The body of a control box of at most 6 kg stands on four M5 bolts at 331 × 213 mm and carries an M4 earth lead. From its underside's centre (y rearwards, z up) it takes 7.1 mm standoffs at y −49.8 (x −35.72, 25.24, 86.2) and 78.2 (x −66.2, −5.24, 55.72), a lid on M3 screws at x 0, ±135, y ±116.5, z 134.8, and a bracket inside, y −123.5, on M3 screws at x −38, 116, z 122. Through its rear, y 125, pass, one way up only, seven 100 × 1.6 mm cards at pitch 30.48 (centre z 60, first solder face x −80.64, parts reaching 20 mm towards −x), M3 screws at the same pitch from x −96.68 to 116.68, z 15 and 105, and 3 mm coding pins at z 118.5, x −79.64, −49.16, −23.68, 6.8, 32.28, 57.76, 83.24; 400 a year, in 40 °C air.

One folded sheet can hold every one of these interfaces, and at 400 a year it needs no tooling. I use 1.5 mm DC01, laser cut, bent and then zinc plated, so the many cut edges are covered and the earth path stays conducting.

Floor, two walls and 15 mm lips form a channel that is open at both ends, so the contents can slide in. The lips take clinch nuts for the lid. The floor runs on to 346 mm as two flanges for the M5 bolts, with 1.5 mm reliefs beside the wall bends.

The rear windows are stepped. Only a 3.6 mm slot is 102 mm high for the card's edge, and the room for parts lies on one side, so an inverted card can't enter. Between windows 6.3 mm of wall remains. Coding holes are 5.5 mm, which gives the pins 1.25 mm all round.

The bracket's two holes are tapped M3 straight into the front wall. That gives three threads, enough for light screws.

CAD program (FreeCAD, mm):

```python
"""Chassis."""

import FreeCAD as App
import Part
from FreeCAD import Vector

LENGTH, DEPTH, HEIGHT = 310, 250, 136
T, COVER_T = 1.5, 1.2
FLANGE = 18
COVER_GAP = 1
WALL_L, WALL_H = LENGTH - 2 * (COVER_T + COVER_GAP), HEIGHT - COVER_T
LIP = 15
MOUNT_D, MOUNT_PITCH = 5.5, (331, 213)  # for M5 bolts
COVER_SCREW_PITCH = (135, 233)
WALL_SCREW_X, WALL_SCREW_PITCH, WALL_SCREW_Z = 39, 154, 122
STUD_X, STUD_Z = -130, 30  # earth stud on the rear wall
M3 = 3
M3_ROOMY = 4
M4 = 4
CLINCH_HOLE = 4.2
STANDOFF_D = 7.1
STANDOFF_H = 6
CARD_L = 220
CARD_W = 100
PCB_T = 1.6
SLOT_PITCH, EDGE_GAP, CARD_PLAY = 30.48, 0.8, 0.6
SLOTS = ["Output", "Output", "Input", "Input", "Analogue", "Processor", "Supply"]
SLOT_X = [(i - len(SLOTS) // 2) * SLOT_PITCH for i in range(len(SLOTS))]
CODE_Y, CODE_HOLE, CODE_X = 58.5, 5.5, {"Output": -1, "Input": 4, "Analogue": 9, "Processor": 14, "Supply": 19}
SLOT_WINDOW = [(-3.2, 21, 80), (-3.2, 11.5, 97), (-1, 2.6, 102)]  # from, to (towards -x from the solder face), height: for tall parts, plug and holders, card
GUIDE_FLOOR = 2.2
POST_L = CARD_W + CARD_PLAY + 2 * GUIDE_FLOOR
CAGE_H = POST_L + 2 * T
CAGE_X, CAGE_Y, CAGE_Z = 10, DEPTH / 2 - EDGE_GAP - CARD_L / 2, STANDOFF_H + CAGE_H / 2
TAB_HOLE_Z = 9
TAB_X, TAB_HOLE_PITCH = [(i - len(SLOTS) / 2) * SLOT_PITCH for i in range(len(SLOTS) + 1)], CAGE_H - 2 * TAB_HOLE_Z
VENT_PITCH = 64
FOOT_HOLES = [(s * x, s * VENT_PITCH) for s in (-1, 1) for x in TAB_X[1:-1:2]]  # for the standoffs
TAB_HOLES = [(x, s * TAB_HOLE_PITCH / 2) for s in (-1, 1) for x in TAB_X]
COVER_SCREWS = [(i * COVER_SCREW_PITCH[0], s * COVER_SCREW_PITCH[1] / 2) for i in (-1, 0, 1) for s in (-1, 1)]
WALL_SCREWS = [(WALL_SCREW_X + s * WALL_SCREW_PITCH / 2, WALL_SCREW_Z) for s in (-1, 1)]
PANELS = [(CAGE_X + x + PCB_T / 2, CAGE_Z) for x in SLOT_X]
CODE_PINS = [(x - CODE_X[kind], z + CODE_Y) for (x, z), kind in zip(PANELS, SLOTS)]
FEET = [(CAGE_X + x, CAGE_Y + y) for x, y in FOOT_HOLES]
TAB_SCREWS = [(CAGE_X + x, CAGE_Z + z) for x, z in TAB_HOLES]

X, Y = Vector(1, 0, 0), Vector(0, 1, 0)


def rounded(box, radius, axis):
    """Box with its edges along the axis rounded."""
    edges = [e for e in box.Edges if abs(e.tangentAt(e.FirstParameter).dot(axis)) > 0.9]
    return box.makeFillet(radius, edges)


def relief(x, y):
    """Cutter for a bend relief: a slot along y."""
    r = T / 2
    a = 3 * T - r
    p1, p2 = Vector(x + r, y - a, 0), Vector(x + r, y + a, 0)
    p3, p4 = Vector(x - r, y + a, 0), Vector(x - r, y - a, 0)
    wire = Part.Wire([
        Part.LineSegment(p1, p2).toShape(),
        Part.Arc(p2, Vector(x, y + a + r, 0), p3).toShape(),
        Part.LineSegment(p3, p4).toShape(),
        Part.Arc(p4, Vector(x, y - a - r, 0), p1).toShape(),
    ])
    return Part.Face(wire).extrude(Vector(0, 0, T))


y = DEPTH / 2

# floor, walls and lips
outside = rounded(Part.makeBox(WALL_L, DEPTH, WALL_H, Vector(-WALL_L / 2, -y, 0)), 2 * T, X)
inside = rounded(Part.makeBox(WALL_L, DEPTH - 2 * T, WALL_H - 2 * T, Vector(-WALL_L / 2, T - y, T)), T, X)
opening = Part.makeBox(WALL_L, DEPTH - 2 * LIP, WALL_H, Vector(-WALL_L / 2, LIP - y, WALL_H / 2))
chassis = outside.cut(inside).cut(opening)

# mounting flanges
flange_w = LENGTH / 2 + FLANGE - WALL_L / 2
flanges = [Part.makeBox(flange_w, DEPTH, T, Vector(x, -y, 0)) for x in (-WALL_L / 2 - flange_w, WALL_L / 2)]
chassis = chassis.fuse(flanges).removeSplitter()

# bend reliefs
corners = [(i, j) for i in (-1, 1) for j in (-1, 1)]
cuts = [relief(i * (WALL_L + T) / 2, j * DEPTH / 2) for i, j in corners]
cuts += [
    Part.makeCylinder(MOUNT_D / 2, T, Vector(i * MOUNT_PITCH[0] / 2, j * MOUNT_PITCH[1] / 2, 0))
    for i, j in corners
]
cuts += [Part.makeCylinder(STANDOFF_D / 2, T, Vector(px, py, 0)) for px, py in FEET]  # for the standoffs
chassis = chassis.cut(cuts).removeSplitter()

cuts = [Part.makeCylinder(CLINCH_HOLE / 2, T, Vector(px, py, WALL_H - T)) for px, py in COVER_SCREWS]
cuts += [Part.makeCylinder(M3 / 2, T, Vector(px, -y, pz), Y) for px, pz in WALL_SCREWS]  # tapped M3
chassis = chassis.cut(cuts)

# a window for each card, which it passes only the right way up
parts = [
    rounded(Part.makeBox(end - start, T, height, Vector(-end, y - T, -height / 2)), T / 2, Y)
    for start, end, height in SLOT_WINDOW
]
window = parts[0].fuse(parts[1:]).removeSplitter()
chassis = chassis.cut([window.translated(Vector(px, 0, pz)) for px, pz in PANELS])

# rear wall
holes = [(px, pz, M3_ROOMY) for px, pz in TAB_SCREWS]
holes += [(px, pz, CODE_HOLE) for px, pz in CODE_PINS]
holes += [(STUD_X, STUD_Z, M4)]
chassis = chassis.cut([Part.makeCylinder(d / 2, T, Vector(px, y - T, pz), Y) for px, pz, d in holes])

result = chassis.removeSplitter()
Part.show(result)
```
